A charger cabinet hangs on the flat front of a 180 mm wide steel column, and this part joins them; 2,000 are needed a year, for outdoor use. Measured from the cabinet's underside on the column's centreline, the column offers M6 threads at x = ±60 and z = 140, 310 and 480 mm, and the cabinet brings four ears, 3 mm thick, at x = ±130, whose necks rest at z = 126 and 456 mm; each neck is 24 mm high, with a hook that reaches 10 mm lower behind a 3.9 mm gap, and enters 16 mm high. The ears bring 550 N downward, which two may have to carry, and up to 310 N forward at one upper ear; the upper ears end at z = 509 mm, 3 to 25 mm in front of the column, must not lift out without a tool, and leave room up to z = 537 mm, where a plate on the cabinet's back begins, 22.5 to 24 mm in front of the column.

The ears' 3.9 mm gap calls for 3 mm plate, which I laser-cut from S235, bend once and paint against rust. At 320 mm wide it reaches past the column, so the hooks hang free beside it.

Each slot is 13 mm wide where the hook enters and narrows to 5 mm at the bottom, which leads the ear to its place with 1 mm on either side. Two ears carrying everything press on 3 x 3 mm each: 275 / 9 = 31 MPa.

A forward pull of 310 N acts 70 mm outside the bolts. Spread at 45°, it bends 140 mm of the plate's height, less a 6.6 mm hole: 21.7 N m on 200 mm³, or 108 MPa, under half of yield.

The top is bent forward by 24 mm. Its two holes take M6 clinch nuts over the upper ears; screws 25 mm long then end at z = 509.5 mm, 0.5 mm above them, while a hook needs 10 mm to come free. Their button heads, 3.3 mm high, rise to z = 537.8 mm, but reach only 20.3 mm in front of the column and so pass 2.2 mm behind the cabinet's plate.

The model, in build123d:

```python
"""Hanging plate."""

import math
from build123d import *

CLEAR = {3: 3.4, 4: 4.5, 5: 5.5, 6: 6.6, 8: 8.4}  # clearance holes, ISO 273
CLINCH = {3: (4.2, 6.3, 1.5), 4: (5.4, 7.9, 2), 5: (6.4, 8.7, 2), 6: (8.7, 11, 4), 8: (10.5, 12.7, 5.5)}  # shank, body, height
COLUMN_Y = 285
HANGER_W, HANGER_T, HANGER_Z, HANGER_FLANGE = 320, 3, (90, 534.5), 24  # hanging plate
HANGER_BOLTS = [(x, z) for z in (140, 310, 480) for x in (-60, 60)]
EAR_X = 130
EAR_ZS = (126, 456)
EAR_T = 3
EAR_NECK = 24
EAR_DROP = 10
THEFT_Y = 270
EAR_LIFT, EAR_MOUTH = 16, 13  # the ears go in so much higher, where their slots are so wide, and are led down to the middle
RIGHT = (1, 0, 0)
REAR = (0, 1, 0)
UP = (0, 0, 1)
CUT = Mode.SUBTRACT


def across(axis, at=0):
    """The sketch plane square to an axis. Its coordinates are y, z for X; x, z for Y; x, y for Z."""
    return {"X": Plane.YZ.offset(at), "Y": Plane.XZ.offset(-at), "Z": Plane.XY.offset(at)}[axis]


def outline(corners):
    """A face with straight sides through corners (u, v) or (u, v, radius)."""
    ends, edges = [], []
    for k, corner in enumerate(corners):
        here, radius = Vector(*corner[:2]), corner[2] if len(corner) > 2 else 0
        back, ahead = ((Vector(*corners[i % len(corners)][:2]) - here).normalized() for i in (k - 1, k + 1))
        half = math.radians(back.get_angle(ahead)) / 2
        ends.append([here + way * (radius / math.tan(half)) for way in (back, ahead)])
        if radius:
            crown = here + (back + ahead).normalized() * (radius / math.sin(half) - radius)
            edges.append(Edge.make_three_point_arc(ends[-1][0], crown, ends[-1][1]))
    edges += [Edge.make_line(a[1], b[0]) for a, b in zip(ends, ends[1:] + ends[:1]) if (a[1] - b[0]).length > 1e-6]
    face = Face(Wire(edges))
    return face if face.normal_at().Z > 0 else -face


def folded(path, t, radius=None):
    """The section of a sheet that lies to the left of path and is bent at each corner."""
    radius, near, far = radius or t, [], []
    points = [Vector(*p) for p in path]
    ways = [(b - a).normalized() for a, b in zip(points, points[1:])]
    for point, a, b in zip(points, ways[:1] + ways, ways + ways[-1:]):
        other = point + Vector(-a.Y - b.Y, a.X + b.X) * (t / (1 + a.dot(b)))
        turn = a.cross(b).Z
        radii = (0, 0) if abs(turn) < 1e-9 else (radius + t, radius) if turn > 0 else (radius, radius + t)
        near.append((point.X, point.Y, radii[0]))
        far.append((other.X, other.Y, radii[1]))
    return outline(near + far[::-1])


def symmetric(corners):
    """An outline from its right half."""
    return outline([*corners, *[(-c[0], *c[1:]) for c in corners[::-1]]])


def about(size, middle=0):
    return middle - size / 2, middle + size / 2


def prism(sketch, axis, span, mode=Mode.ADD, taper=0):
    """Extrudes a sketch along an axis, from span[0] to span[1]."""
    way = Vector({"X": RIGHT, "Y": REAR, "Z": UP}[axis]) * math.copysign(1, span[1] - span[0])
    faces = [across(axis, span[0]) * face for face in sketch.faces()]
    faces, length = [f if f.normal_at().dot(way) > 0 else -f for f in faces], abs(span[1] - span[0])
    if taper:  # drafted upright, so that its sides stay planes and cones
        seat = Plane(faces[0]).location
        drafted = Solid.extrude_taper(seat.inverse() * faces[0], (0, 0, length), taper)
        add(seat * (drafted if drafted.center().Z > 0 else drafted.mirror(Plane.XY)), mode=mode)
    else:
        extrude(faces, amount=length, dir=way, mode=mode)


def rods(axis, spots, d, span, mode=Mode.ADD, end_d=None):
    """Cylinders along an axis; with end_d, cones that have that diameter at span[1]."""
    with Locations(*[across(axis, sum(span) / 2).location * Pos(*spot) for spot in spots]):
        if end_d is None:
            Cylinder(d / 2, abs(span[1] - span[0]), mode=mode)
        else:
            low, high = (d, end_d) if (span[1] > span[0]) != (axis == "Y") else (end_d, d)
            Cone(low / 2, high / 2, abs(span[1] - span[0]), mode=mode)


def holes(axis, spots, d, span, end_d=None):
    rods(axis, spots, d, span, CUT, end_d)


low, high = HANGER_Z
with BuildPart() as plate:
    prism(folded([(0, low), (0, high), (-HANGER_FLANGE, high)], HANGER_T), "X", about(HANGER_W))
    with BuildSketch(across("Y")):
        with Locations(HANGER_BOLTS):
            Circle(CLEAR[6] / 2)
        with Locations([(s * EAR_X, z) for s in (-1, 1) for z in EAR_ZS]):
            add(symmetric([(EAR_T / 2 + 1, 0), (EAR_MOUTH / 2, EAR_LIFT - EAR_DROP - 1), (EAR_MOUTH / 2, EAR_NECK + EAR_LIFT + 2, 2)]))
    extrude(amount=HANGER_T, mode=CUT)
    holes("Z", [(s * EAR_X, THEFT_Y - COLUMN_Y) for s in (-1, 1)], CLINCH[6][0], (high - HANGER_T, high))

result = plate.part
```
